- This is the backbone of a powered hip exoskeleton. It lies across the small of the back, inside a plastic housing, and joins two arm guides to the back plate.
- Datum: midway between the hips, x right, y forward, z up.
- The guides' outer faces are at (±134, -106, 121). Each guide points outward, 18 degrees forward and 6 down.
- Behind its 9 mm collar, each guide has a round body 28.8 mm across and 61 long, to be bonded in. Two 3 mm pins from below secure it, 45 and 52 mm behind the outer face.
- Two 8 mm lugs, centred 86 mm behind those faces, are welded on and lead the load to the back.
- Each guide brings in up to 20 N m of twist.
- A cable for each arm enters near the middle. Its plug is 15.4 mm wide.
- One M3 screw passes fore and aft through the middle and clamps the housing.
- 3,000 a year.

The part has to hold two round guides, carry twist and let cables through, so it is a round tube. At 32 x 1.5 mm its bore is 29 mm, which leaves 0.1 mm a side for adhesive round the guides.

Twist hardly loads it: 20 N m x 16 mm / 33,500 mm⁴ = 10 MPa. I choose 6061-T6 because the lugs are welded on.

The two guide axes meet on the centre plane, so they lie in one plane and a single bend joins them. It turns 38 degrees at a radius of 150 mm. The tube ends 9 mm behind the guides' outer faces, where it butts against their collars.

Two 16 mm holes pass the plugs. They sit 13 mm either side of the middle and face forward and down, toward the inside of the housing. A 3.4 mm hole takes the clamping screw, and the tube acts as its spacer. All holes are drilled after bending, in one jig, so the bend can't distort them or shift them.

The model, in FreeCAD:

```python
"""Crossmember."""

import math
import FreeCAD as App
import Part
from FreeCAD import Vector

COLLAR_AT = Vector(134, -106, 121)  # right side
SWEEP, DROOP = 18, 6  # the sockets point forward and down
CROSS_D, CROSS_WALL, CROSS_BEND_R = 32, 1.5, 150  # crossmember
LOOM_HOLE_D, LOOM_HOLE_X, LOOM_HOLE_DIP = 16, 13, 45  # the looms' plugs, 15.4 wide, pass these holes in its lower front
COLLAR_W = 9
SOCKET_PIN = (3, 4, 5.2, 1.8)
SOCKET_PINS = (45, 52)


def sin(degrees):
    return math.sin(math.radians(degrees))


def cos(degrees):
    return math.cos(math.radians(degrees))


def tan(degrees):
    return math.tan(math.radians(degrees))


def mirrored(shape):
    """The shape's twin on the left."""
    return shape.mirror(Vector(0, 0, 0), Vector(1, 0, 0))


SLIDE_WAY = Vector(cos(DROOP) * cos(SWEEP), cos(DROOP) * sin(SWEEP), -sin(DROOP))


def rod(diameter, start, way, length):
    return Part.makeCylinder(diameter / 2, length, start, way)


CROSS_TURN = 2 * math.degrees(SLIDE_WAY.getAngle(Vector(1, 0, 0)))
CROSS_ARC = math.radians(CROSS_TURN / 2) * CROSS_BEND_R
CROSS_HALF = CROSS_ARC + COLLAR_AT.x / SLIDE_WAY.x - CROSS_BEND_R * tan(CROSS_TURN / 2) - COLLAR_W


def cross_plane(along):
    """The crossmember's centre at that distance from its middle, and the way outboard, on the right side."""
    corner = COLLAR_AT - SLIDE_WAY * (COLLAR_AT.x / SLIDE_WAY.x)
    half = CROSS_TURN / 2
    inward = Vector(0, SLIDE_WAY.y, SLIDE_WAY.z).normalize()
    angle = min(half, math.degrees(along / CROSS_BEND_R))
    way = Vector(cos(angle), 0, 0) + inward * sin(angle)
    at = corner + inward * (CROSS_BEND_R * (1 / cos(half) - cos(angle))) + Vector(CROSS_BEND_R * sin(angle), 0, 0)
    return at + way * (along - math.radians(angle) * CROSS_BEND_R), way


def loom_hole():
    """Where a loom enters the crossmember, and the way in."""
    at, way = cross_plane(LOOM_HOLE_X)
    forward = Vector(0, 0, 1).cross(way).normalize()
    up = way.cross(forward)
    out = forward * cos(LOOM_HOLE_DIP) - up * sin(LOOM_HOLE_DIP)
    return at + out * (CROSS_D / 2), out * -1


# The tube, from left to right
middle = cross_plane(0)[0]
right_bend = cross_plane(CROSS_ARC)[0]
right_end = cross_plane(CROSS_HALF)[0]
left_bend = Vector(-right_bend.x, right_bend.y, right_bend.z)
left_end = Vector(-right_end.x, right_end.y, right_end.z)
path = Part.Wire([
    Part.LineSegment(left_end, left_bend).toShape(),
    Part.Arc(left_bend, middle, right_bend).toShape(),
    Part.LineSegment(right_bend, right_end).toShape(),
])


def swept(radius):
    profile = Part.Wire(Part.makeCircle(radius, left_end, left_bend - left_end))
    return path.makePipeShell([profile], True, False)


tube = swept(CROSS_D / 2).cut(swept(CROSS_D / 2 - CROSS_WALL))

at, way = loom_hole()
holes = [rod(LOOM_HOLE_D, at - way, way, CROSS_D / 3)]

# Socket pins, under the crossmember
up = SLIDE_WAY.cross(Vector(-sin(SWEEP), cos(SWEEP), 0))
for along in SOCKET_PINS:
    start = COLLAR_AT - SLIDE_WAY * along - up * (CROSS_D / 2 - 2 * CROSS_WALL)
    holes.append(rod(SOCKET_PIN[0], start, up * -1, 2 * CROSS_WALL + 1))

holes += [mirrored(hole) for hole in holes]

# The tie's hole, in the crossmember's middle
holes.append(rod(3.4, middle - Vector(0, CROSS_D, 0), Vector(0, 1, 0), 2 * CROSS_D))

for hole in holes:
    tube = tube.cut(hole)

result = tube
Part.show(result)
```
